Design the link from a robot's roll drive to its wrist. Datum: the wrist's bend axis, on the centreline.

- Rear: a disc face 387 back, Ø114, with a Ø70 × 3 pilot, six M6 on Ø102, at top and bottom and 15° to either side of each, and a Ø6 dowel on the same circle, level with the centre on the wrist bearing's side. Wires come through its middle.
- Wrist: 55 wide, held from both sides. It bends ±130° and then reaches 80 back. One side runs in a 66 × 8 bearing, 32.5 to 40.5 out, under a cap with eight M3 on Ø72. The other has a Ø48 cap with four M3 on Ø56.
- Two motors lie crosswise, 168 and 240 back, facing opposite sides, the first one the bearing's. Each is 60 square and 78 long, on a 97 × 62 × 4 plate seated 35 out, with M4 screws at 82 × 48. Belts run outside, each under a cover with six M4: 25 above and below the centre at 56 and 106 back, and 14 at 298 back.
- On top, 38 out on the bearing's side, two M5 clips hold the gripper's hoses, 130 and 250 back. An M4 screw earths the casting, and a lug at the front serves the bend's zero mark.

Peak loads at the rear are about 270 N m bending and 72 N m twist. Keep it light. Indoors, 1,000 a year.

Motors, wires and wrist all sit inside or between the walls, so this is a cored sand casting in A356, machined on its seats. The foundry supplies it in T6.

The front is a fork, 94 wide. Its 57 gap leaves 1 on each side of the wrist, and it is 112 deep for the 80 that the wrist swings back. A 4 mm ledge behind the Ø66 seat supports the bearing. Round that seat 9 of metal remain.

Behind the fork a box holds both motors. Each has a window on its own side and a round one opposite for its far end, since 78 of motor spans nearly the full width.

The box then narrows to a Ø80 neck with a Ø67 bore, where 270 N m gives about 11 MPa. The six M6 stand above and below the neck, so a long driver reaches them past the fork.

The part in build123d (millimetres):

```python
"""Forearm."""

import math
from bisect import bisect
from collections import namedtuple
from functools import cache
from itertools import accumulate
from build123d import *

FOREARM = 640
WAYS = {"+X": (1, 0, 0), "-X": (-1, 0, 0), "+Y": (0, 1, 0), "-Y": (0, -1, 0), "+Z": (0, 0, 1), "-Z": (0, 0, -1)}
ORIGIN = (0, 0, 0)
UP = (Align.CENTER, Align.CENTER, Align.MIN)
DOWN = (Align.CENTER, Align.CENTER, Align.MAX)
PITCH = {3: 0.5, 4: 0.7, 5: 0.8, 6: 1, 8: 1.25, 10: 1.5, 12: 1.75, 16: 2}
CLEARANCE = {3: 3.4, 4: 4.5, 5: 5.5, 6: 6.6, 8: 9, 10: 11, 12: 13.5, 16: 18}
DRAFT = 1.5
STOCK = 3
LEAD_IN = 0.5
SEAL_LEAD = 30  # degrees of a lead-in that an O-ring passes
Seat = namedtuple("Seat", "way floor d height lead", defaults=(45,))  # an H7 bore, and the angle of its lead-in
Recess = namedtuple("Recess", "way floor d height")  # a round face or a clearance bore
Rim = namedtuple("Rim", "way floor d height outer")  # a round boss, freed as far as the outer diameter
Pocket = namedtuple("Pocket", "way floor length width radius height")  # a flat face or an opening
Drilled = namedtuple("Drilled", "way points d depth head sunk", defaults=(0, 0))  # points: where the screw heads bear
Reamed = namedtuple("Reamed", "way points d depth")
Tapped = namedtuple("Tapped", "way points m depth drilled fine", defaults=(0, 0))
Turned = namedtuple("Turned", "start outside inside grooves", defaults=((), ()))  # steps: (diameter, up to z), and the length of a 15 degree lead-in, negative at the upper end


def on(way, point=ORIGIN):
    """A frame at the point whose z looks that way; its x is the next axis."""
    z = Vector(WAYS.get(way, way))
    x = {"X": (0, 1, 0), "Y": (0, 0, 1), "Z": (1, 0, 0)}[way[1]] if way in WAYS else None
    return Plane(origin=point, x_dir=x, z_dir=z).location


def place(frame, *point):
    return tuple(round(v, 4) for v in (frame * Pos(*point)).position)


def spaced(count, first=0):
    return tuple(first + 360 * k / count for k in range(count))


def polar(radius, angle):
    return radius * math.cos(math.radians(angle)), radius * math.sin(math.radians(angle))


def bolt_circle(way, centre, pcd, angles):
    return [place(on(way, centre), *polar(pcd / 2, a)) for a in angles]


def corners(way, centre, length, width):
    return [place(on(way, centre), u * length / 2, v * width / 2) for u, v in ((1, 1), (-1, 1), (-1, -1), (1, -1))]


def spots(holes):
    return [on(holes.way, p) for p in holes.points]


def pitch_of(tapped):
    return tapped.fine or PITCH[tapped.m]


def drill_depth(tapped):
    return tapped.drilled or tapped.depth + 3 * pitch_of(tapped)


PILOT = 3  # how far an output enters the link that it carries
HOLLOW_OUTPUT = 76
HOLLOW_OUTPUT_Z = 21
HOLLOW_PILOT = 2
J4_SEAT = -220
J4_OUTPUT = HOLLOW_OUTPUT_Z - J4_SEAT
ROOT = J4_OUTPUT + 12  # the face that carries the forearm
J4_DISC = Turned(J4_OUTPUT - HOLLOW_PILOT, [(114, ROOT), (69.97, ROOT + PILOT)], [(HOLLOW_OUTPUT, J4_OUTPUT), (38, J4_OUTPUT + 2), (26, ROOT + PILOT)])
ROOT_PCD, ROOT_BOLTS = 102, (-15, 0, 15, 165, 180, 195)  # a long driver passes over and under the fork
FORK_R, FORK_SIDE, FORK_GAP, FORK_THROAT, FORK_END = 42, 47, 57, 112, 312
FORK_ROOT, ROOT_T = FOREARM - ROOT, 10
PLATE_FACE = 35
PLATE_SCREWS = (82, 48)
MOTOR_Y = {"-X": 168, "+X": 240}  # J5 and J6 motors, for belts of 426 and 570
BAY_Y, BAY_LENGTH, BAY_WIDTH = 204, 174, 67
FORK_COVER_SCREWS = [(y, s * z) for y, z in ((56, 25), (106, 25), (298, 14)) for s in (-1, 1)]
J5_CAP_PCD = 72
J5_CAP_BOLTS = spaced(8)
SUPPORT_PCD = 56
J5_BEARING_X = 32.5
FOREARM_CLIPS = {name: (-38, y, FORK_R + 1) for name, y in (("rear", 250), ("front", 130))}  # hold the gripper's hoses on the casting, clear of the cover
FOREARM_CUTS = {
    "root face": Recess("+Y", (0, FORK_ROOT, 0), 124, 5),
    "root seat": Seat("+Y", (0, FORK_ROOT - 7, 0), 70, 7),
    "root holes": Drilled("+Y", bolt_circle("+Y", (0, FORK_ROOT, 0), ROOT_PCD, ROOT_BOLTS), CLEARANCE[6], ROOT_T + 3),
    "root dowel": Reamed("+Y", bolt_circle("-Y", (0, FORK_ROOT, 0), ROOT_PCD, (90,)), 6, 14),
    "gap": Pocket("+Z", (0, (FORK_THROAT - 60) / 2, -45), FORK_GAP, FORK_THROAT + 60, 12, 90),
    "upper screw face": Pocket("+Z", (0, FORK_ROOT - ROOT_T - 11, 41), 100, 22, 10, 17),
    "lower screw face": Pocket("-Z", (0, FORK_ROOT - ROOT_T - 11, -41), 100, 22, 10, 17),
    **{f"{name} clip face": Pocket("+Z", (-FORK_SIDE / 2, y, z), FORK_SIDE + 12, 32, 9, STOCK + 1) for name, (_, y, z) in FOREARM_CLIPS.items()},
    "clip threads": Tapped("+Z", list(FOREARM_CLIPS.values()), 5, 11.5, 13),
}
for _side, _s, _other, _name in (("-X", -1, "+X", "J5"), ("+X", 1, "-X", "J6")):
    FOREARM_CUTS |= {
        f"{_name} cover face": Pocket(_side, (_s * FORK_SIDE, 142, 0), 400, 110, 25, STOCK),
        f"{_name} motor bay": Pocket(_side, (_s * PLATE_FACE, BAY_Y, 0), BAY_LENGTH, BAY_WIDTH, 7, FORK_SIDE - PLATE_FACE),
        f"{_name} motor window": Pocket(_side, (_s * 26, MOTOR_Y[_side], 0), 68, 62, 7, PLATE_FACE - 26),
        f"{_name} side encoder window": Recess(_side, (_s * 26, MOTOR_Y[_other], 0), 52, PLATE_FACE - 26),
        f"{_name} plate threads": Tapped(_side, corners(_side, (_s * PLATE_FACE, MOTOR_Y[_side], 0), *PLATE_SCREWS), 4, 10),
        f"{_name} cover threads": Tapped(_side, [(_s * FORK_SIDE, y, z) for y, z in FORK_COVER_SCREWS], 4, 9),
    }
FOREARM_CUTS |= {
    "J5 bearing seat": Seat("-X", (-J5_BEARING_X, 0, 0), 66, FORK_SIDE - J5_BEARING_X, SEAL_LEAD),
    "earth thread": Tapped("-X", [(-PLATE_FACE, 282, -20)], 4, 9),
    "J5 hub way": Recess("-X", (-25, 0, 0), 61, J5_BEARING_X - 25),
    "J5 cap threads": Tapped("-X", bolt_circle("-X", (-FORK_SIDE, 0, 0), J5_CAP_PCD, J5_CAP_BOLTS), 3, 8),
    "support seat": Seat("+X", (25, 0, 0), 48, FORK_SIDE - 25),
    "support threads": Tapped("+X", bolt_circle("+X", (FORK_SIDE, 0, 0), SUPPORT_PCD, spaced(4, 45)), 3, 8),
    "lug threads": Tapped(WAYS["-Y"], [(-39, -50, z) for z in (-7, 9)], 4, 8, 10),
    "mark threads": Tapped(WAYS["-Y"], [(41, -FORK_R, 10), (34, -FORK_R, -7)], 3, 6),
    "spare threads": Tapped(WAYS["-Z"], [(41, y, -FORK_R - 0.5) for y in (85, 185)], 4, 5, 6.5),  # for the clips of a tool's lines
}


def outline(plane, points):
    """A closed sketch through the points; a third number rounds that corner."""
    with BuildSketch(plane) as sketch:
        with BuildLine():
            Polyline(*[p[:2] for p in points], close=True)
        make_face()
        for p in points:
            if len(p) > 2:
                fillet(sketch.vertices().sort_by_distance((*p[:2], 0))[0], p[2])
    return sketch.sketch


def panel(way, centre, length, width, radius):
    with BuildSketch(Plane(on(way, centre))) as sketch:
        if width == 2 * radius:
            SlotOverall(length, width)
        else:
            RectangleRounded(length, width, radius)
    return sketch.sketch


def spun(way, centre, points, mode=Mode.ADD):
    """Revolves (radius, height) points about that way."""
    frame = Plane(on(way, centre))
    revolve(outline(Plane(frame.origin, frame.x_dir, -frame.y_dir), points), Axis(centre, frame.z_dir), mode=mode)


def rod(way, start, d, length, mode=Mode.ADD):
    with Locations(on(way, start)):
        Cylinder(d / 2, length, align=UP, mode=mode)


def cut(*features):
    """Takes seats, faces and holes out of the part that is being built."""
    for f in features:
        if isinstance(f, Seat):
            r, lead = f.d / 2, LEAD_IN / math.tan(math.radians(f.lead))
            spun(f.way, f.floor, [(0, 0), (r, 0), (r, f.height - lead), (r + LEAD_IN, f.height), (0, f.height)], Mode.SUBTRACT)
        elif isinstance(f, Recess):
            rod(f.way, f.floor, f.d, f.height, Mode.SUBTRACT)
        elif isinstance(f, Rim):
            spun(f.way, f.floor, [(f.d / 2, 0), (f.outer / 2, 0), (f.outer / 2, f.height), (f.d / 2, f.height)], Mode.SUBTRACT)
        elif isinstance(f, Pocket):
            extrude(panel(f.way, f.floor, f.length, f.width, f.radius), f.height, mode=Mode.SUBTRACT)
        else:
            with Locations(*spots(f)):
                if isinstance(f, Tapped):
                    Cylinder(f.m / 2, f.depth, align=DOWN, mode=Mode.SUBTRACT)
                    Cylinder((f.m - pitch_of(f)) / 2, drill_depth(f), align=DOWN, mode=Mode.SUBTRACT)
                elif f.d:
                    Cylinder(f.d / 2, f.depth, align=DOWN, mode=Mode.SUBTRACT)
                if isinstance(f, Drilled) and f.head:
                    Cylinder(f.head / 2, f.sunk, align=UP, mode=Mode.SUBTRACT)


def section(x, y0, y1, z0, z1, above, below, mid):
    """A full, rounded outline across X whose halves lean in from the parting at mid."""
    y, half, edges = (y0 + y1) / 2, (y1 - y0) / 2, []
    for high, power in ((z1 - mid, above), (z0 - mid, below)):
        lean = math.tan(math.radians(DRAFT)) * abs(high)
        turns = [k * math.pi / 400 for k in range(401)]
        rise = [abs(math.sin(t)) ** (2 / power) if 0 < k < 400 else 0 for k, t in enumerate(turns)]
        fine = [Vector(x, y + (half - lean * r) * math.copysign(abs(math.cos(t)) ** (2 / power), math.cos(t)), mid + high * r) for t, r in zip(turns, rise)]
        run = [0, *accumulate((b - a).length for a, b in zip(fine, fine[1:]))]
        marks = [(bisect(run, s := run[-1] * k / 16) - 1, s) for k in range(1, 16)]
        points = [fine[0], *(fine[i] + (fine[i + 1] - fine[i]) * ((s - run[i]) / (run[i + 1] - run[i])) for i, s in marks), fine[-1]]
        ways = [Vector(0, -lean, way * high).normalized() * (run[-1] / 16) for way in (1, -1)]
        edges.append(Edge.make_spline(points, ways, parameters=list(range(17)), scale=False))
    return Wire(edges)


def sculpted(rows, plane, count=24):
    """A smooth body along the plane's x through the rows, lofted at even steps so that it doesn't bulge."""
    steps = [b[0] - a[0] for a, b in zip(rows, rows[1:])]
    rates = [[(v - u) / h for u, v in zip(a, b)] for a, b, h in zip(rows, rows[1:], steps)]
    slopes = [rates[0], *([2 * p * q / (p + q) if p * q > 0 else 0 for p, q in zip(a, b)] for a, b in zip(rates, rates[1:])), rates[-1]]
    wires = []
    for i in range(count):
        s, k = i * sum(steps) / (count - 1), 0
        while k < len(steps) - 1 and s > steps[k]:
            s, k = s - steps[k], k + 1
        t, h = s / steps[k], steps[k]
        wires.append(plane * section(*[(1 + 2 * t) * (1 - t) ** 2 * a + t * (1 - t) ** 2 * h * p + t * t * (3 - 2 * t) * b + t * t * (t - 1) * h * q
                                       for a, b, p, q in zip(rows[k], rows[k + 1], slopes[k], slopes[k + 1])]))
    return Solid.make_loft(wires)


def drafted(plane, points, half, mode=Mode.ADD):
    """A lug or pad that stands across the parting."""
    extrude(outline(plane, points), half, both=True, taper=2, mode=mode)


ALONG_ELBOW = Plane(ORIGIN, x_dir=(0, 1, 0), z_dir=(1, 0, 0))


def fork_outline(plane, radius, end, corner):
    """Round about the bend axis, square with round corners toward the elbow."""
    with BuildSketch(plane) as sketch:
        with BuildLine():
            FilletPolyline((0, radius), (end, radius), (end, -radius), (0, -radius), radius=corner)
            ThreePointArc((0, -radius), (-radius, 0), (0, radius))
        make_face()
    return sketch.sketch


NECK_ROWS = [(296, 41.5, 46, 6), (314, 41.5, 46, 5), (338, 40.5, 43, 3), (360, 40, 40, 2), (380, 40, 40, 2)]


@cache
def forearm_skin():
    front, back = FORK_ROOT - ROOT_T - 3, FORK_ROOT + 4
    with BuildPart() as skin:
        rod("+Y", (0, front - 1, 0), J4_DISC.outside[0][0], back - front + 2)
        drafted(Plane.YZ, [(front, -70), (back, -70), (back, 70), (front, 70)], 60, Mode.INTERSECT)
        extrude(fork_outline(Plane.YZ, FORK_R + 1.2, FORK_END + 1.2, 16), FORK_SIDE + 2.5, both=True, taper=DRAFT)
        add(sculpted([(y, -z, z, -x, x, n, n, 0) for y, z, x, n in NECK_ROWS], ALONG_ELBOW, 10))
        extrude(panel("-X", (0, -42, 1), 18, 34, 4), FORK_SIDE - 1, taper=DRAFT)  # lug of the J5 zero mark
        for _, y, z in FOREARM_CLIPS.values():  # pads of the hoses' clips
            extrude(panel("-X", (0, y, z + STOCK - 6), 22, 12, 3), FORK_SIDE - 1, taper=DRAFT)
    return skin.part


@cache
def forearm_room():
    with BuildPart() as room:
        extrude(panel("+Y", (0, FORK_THROAT + 8, 0), 74, 56, 6), 182)
        loft([panel("+Y", (0, 302, 0), 74, 56, 6), panel("+Y", (0, 345, 0), 66, 66, 32)])
        rod("+Y", (0, 330, 0), 67, FORK_ROOT + 6 - 330)
    return room.part


with BuildPart() as forearm:
    add(forearm_skin())
    add(forearm_room(), mode=Mode.SUBTRACT)
    cut(*FOREARM_CUTS.values())

result = forearm.part
```
